- The spindle of an optical encoder, turned by the motor at up to 3000 r/min. It carries a glass code disc whose track must be centred to 0.003 mm and stay so up to 97 °C.
- Datum: the disc's front face; positive toward the motor.
- Disc: 50 mm outside, 18 mm bore, 1 mm thick, glued on. It is shifted under a microscope before the glue is cured.
- Two bearings, 8 x 16 x 5, from 2.2 to 7.2 and from 8.1 to 13.1 mm. A 20 N wave washer pushes their outer rings apart. An E-clip for a 6 mm groove, 0.7 mm thick, is available.
- Coupling disc, 16 mm across, with a slot 4.97 mm wide and 2.7 mm deep; its near face is at 15.8 mm. No backlash is allowed.
- A ring magnet, 15 mm outside and 2.5 mm thick, goes behind the disc, on the same axis.
- 20,000 a year.

Heat would break the glue or shift the disc if hub and glass grew differently. Stainless 420 grows nearly as the glass does, and it turns and grinds well, so I make the hub from 420 bar.

The disc lies on a flange 28 mm across. The pilot through its bore is 17.4 mm, which leaves 0.3 mm all round for centring the track. A pocket in the pilot's end, 0.8 mm deep, centres the magnet.

Both bearings sit on one ground seat of 8.004 mm. A 10.4 mm shoulder stops one inner ring and the E-clip the other, so the washer's 20 N takes the play out of both. The shoulder has a relief 1 mm wide, which lets the ring seat fully.

At 18.1 mm the hub ends in a tongue 5 mm wide and 3 mm long. It enters the slot by 2.3 mm and leaves 0.4 mm at the bottom. Its flanks are held to 0.01 mm, as the slot is only 0.03 mm tight.

The model, in FreeCAD:

```python
"""Encoder hub. The encoder's spindle, of a steel that grows with heat nearly as the glass does; z = 0 is the disc's seat"""

import FreeCAD as App
import Part
from FreeCAD import Vector

LEAD_IN = 0.5
REAR_BEARING, REAR_BEARING_AT = (20, 47, 14), -111.5  # 6204
REAR_BEARING_END = REAR_BEARING_AT - REAR_BEARING[2]
ENCODER_BEARING = (8, 16, 5)  # 688
ENCODER_WAVE_HIGH = 0.9
E_CLIP = (6, 12, 0.7)  # DIN 6799: groove, outside, thickness
RELIEF_DEEP = 0.25
TONGUE_W = 5
TONGUE_L = 3
SHAFT_END = REAR_BEARING_END - 1 - TONGUE_L
GLUE = 0.03
COUPLING_D = 16
COUPLING_L = 7
COUPLING_FLOAT = 0.7
COUPLING_AT = SHAFT_END + TONGUE_L - COUPLING_FLOAT
HUB_AT = COUPLING_AT - COUPLING_L - COUPLING_FLOAT + TONGUE_L  # the tip of its tongue
ENCODER_BEARINGS_AT = [HUB_AT - 5 - k * (ENCODER_BEARING[2] + ENCODER_WAVE_HIGH) for k in (0, 1)]
ENCODER_BEARINGS_END = ENCODER_BEARINGS_AT[1] - ENCODER_BEARING[2]
DISC_BORE = 18
DISC_T = 1
DISC_AT = -150
HUB_D = DISC_BORE - 0.6  # the disc has 0.3 all round, to be centred on its track
HUB_SEAT_D, HUB_SHOULDER_D, HUB_FLANGE_D, HUB_FLANGE_T, HUB_RELIEF_W = ENCODER_BEARING[0] + 0.004, 10.4, 28, 1.5, 1
COUNT_MAGNET, COUNT_MAGNET_SUNK = (8, 15, 2.5), 0.8


def half_section(*corners):
    """An outline of (radius, z), to revolve about z."""
    points = [Vector(r, 0, z) for r, z in corners]
    return Part.Face(Part.makePolygon(points + points[:1]))


def beside_tongue(z):
    """What is milled away on both sides of a coupling's tongue."""
    return [Part.makeBox(COUPLING_D, COUPLING_D, TONGUE_L, Vector(x, -COUPLING_D / 2, z - TONGUE_L))
            for x in (-TONGUE_W / 2 - COUPLING_D, TONGUE_W / 2)]


HUB_TIP, HUB_SHOULDER, HUB_CLIP = HUB_AT - DISC_AT, ENCODER_BEARINGS_END - DISC_AT, ENCODER_BEARINGS_AT[0] - DISC_AT
HUB_CLIP_GROOVE_W, HUB_MAGNET_D = E_CLIP[2] + 0.05, COUNT_MAGNET[1] + 2 * GLUE

seat, pilot, magnet, floor = HUB_SEAT_D / 2, HUB_D / 2, HUB_MAGNET_D / 2, COUNT_MAGNET_SUNK - DISC_T
# relief at the shoulder, and the clip's groove
relief, groove = seat - RELIEF_DEEP, E_CLIP[0] / 2

hub = half_section(
    (0, HUB_TIP), (seat - LEAD_IN, HUB_TIP), (seat, HUB_TIP - LEAD_IN),
    (seat, HUB_CLIP + HUB_CLIP_GROOVE_W), (groove, HUB_CLIP + HUB_CLIP_GROOVE_W), (groove, HUB_CLIP), (seat, HUB_CLIP),
    (seat, HUB_SHOULDER + HUB_RELIEF_W), (relief, HUB_SHOULDER + HUB_RELIEF_W), (relief, HUB_SHOULDER),
    (HUB_SHOULDER_D / 2, HUB_SHOULDER), (HUB_SHOULDER_D / 2, HUB_FLANGE_T), (HUB_FLANGE_D / 2, HUB_FLANGE_T),
    (HUB_FLANGE_D / 2, 0), (pilot, 0), (pilot, 0.3 - DISC_T), (pilot - 0.3, -DISC_T),
    (magnet, -DISC_T), (magnet, floor), (0, floor),
).revolve(Vector(0, 0, 0), Vector(0, 0, 1), 360)
hub = hub.cut(beside_tongue(HUB_TIP)).removeSplitter()

result = hub
Part.show(result)
```
